Behind a bench shear, a back stop must slide to settings from 2 to 150 mm and come off at the rear for long sheet; this rail guides it, 1,000 a year, in a dry workshop. Distances run back from the cut: a 6 mm bracket plate above the rail spans 42 to 92 mm, with M5 x 16 screws at 62 and 78 mm and 4 mm spring pins at 53 mm (20 long, also the carriage's front stop) and 87 mm (16 long); the carriage's rear face stands at 108 mm plus the setting, read on a 153 x 12.5 x 0.8 mm rule on the right, its zero 1.5 mm from the end. The carriage hangs on a dovetail tongue 12 mm wide at the neck, 3.6 mm high, with 60 degree sides, and locks with a screw against the rail's left side; sheet passes 23 mm below the plate, and someone may lean on the free end with 100 N.

Standard 30 x 15 mm flat bar in 6061-T6 already has the outside shape, so the rail is sawn to 240 mm and only its details are milled. It reaches 208 mm past the rear screw. A 100 N lean there gives 20,800 N mm on a section modulus of about 710 mm³ at the screw, or 29 MPa, which the alloy carries easily.

A dovetail groove runs the full length underneath, 12.2 mm at the neck and 4 mm deep. It holds the carriage up without a second rail, and its open rear end lets the carriage slide off.

Above the groove 11 mm is left. The screws reach 10 mm into that and stay out of the carriage's way. The pin holes go right through, so the 20 mm pin hangs 3 mm into the groove and stops the carriage. Pin holes and groove are cut in one set-up, which keeps the rail square to the blade.

A bed 0.8 mm deep in the right side sets the rule flush and fixes its zero. The rail is anodised.

The part in build123d (millimetres):

```python
"""Rail. Its underside is z = 0; x runs to the rear, with the cut at x = 8."""

from math import radians, tan
from build123d import *

RAIL_X = 54
RAIL_END = 294
RAIL_W = 30
RAIL_H = 15
SCALE_X = 116
SCALE_L = 150
LEAST = 2
RULE_L = 153
RULE_W = 12.5
RULE_T = 0.8
RULE_R = 1.5
RULE_ROOM = 0.1
RULE = Location((SCALE_X, RULE_T - RAIL_W / 2, 0), (90, 0, 0))  # let into the rail's side
RAIL_SCREWS = (70, 86)
DOVE_W = 12
DOVE_H = 4
DOVE_ANGLE = 60
DOVE_PLAY = 0.2
CAR_L = 55
DOWEL_D = 4
DOWEL_PITCH = 34
DOWELS = [SCALE_X + LEAST - CAR_L - DOWEL_D / 2 + x for x in (0, DOWEL_PITCH)]
LOW = (Align.CENTER, Align.CENTER, Align.MIN)


def dovetail(wide, high):
    """Seen along x, with its neck on z = 0."""
    top = wide / 2 + high / tan(radians(DOVE_ANGLE))
    with BuildSketch(Plane.YZ) as section:
        Polygon((-wide / 2, 0), (wide / 2, 0), (top, high), (-top, high), align=None)
    return section.sketch


def rule_outline(room=0):
    """About the scale's zero; the lower half lies outside the rail."""
    with BuildSketch() as outline:
        with Locations((SCALE_L / 2, 0)):
            RectangleRounded(RULE_L + 2 * room, 2 * (RULE_W + room), RULE_R + room)
    return outline.sketch


with BuildPart() as rail:
    with Locations(((RAIL_X + RAIL_END) / 2, 0)):
        Box(RAIL_END - RAIL_X, RAIL_W, RAIL_H, align=LOW)
    extrude(dovetail(DOVE_W + DOVE_PLAY, DOVE_H), RAIL_END, mode=Mode.SUBTRACT)
    with Locations([(x, 0) for x in RAIL_SCREWS]):
        Hole(2.5)
    with Locations([(x, 0) for x in DOWELS]):
        Hole(DOWEL_D / 2)
    extrude(RULE * rule_outline(RULE_ROOM), RULE_T, mode=Mode.SUBTRACT)

result = rail.part
```
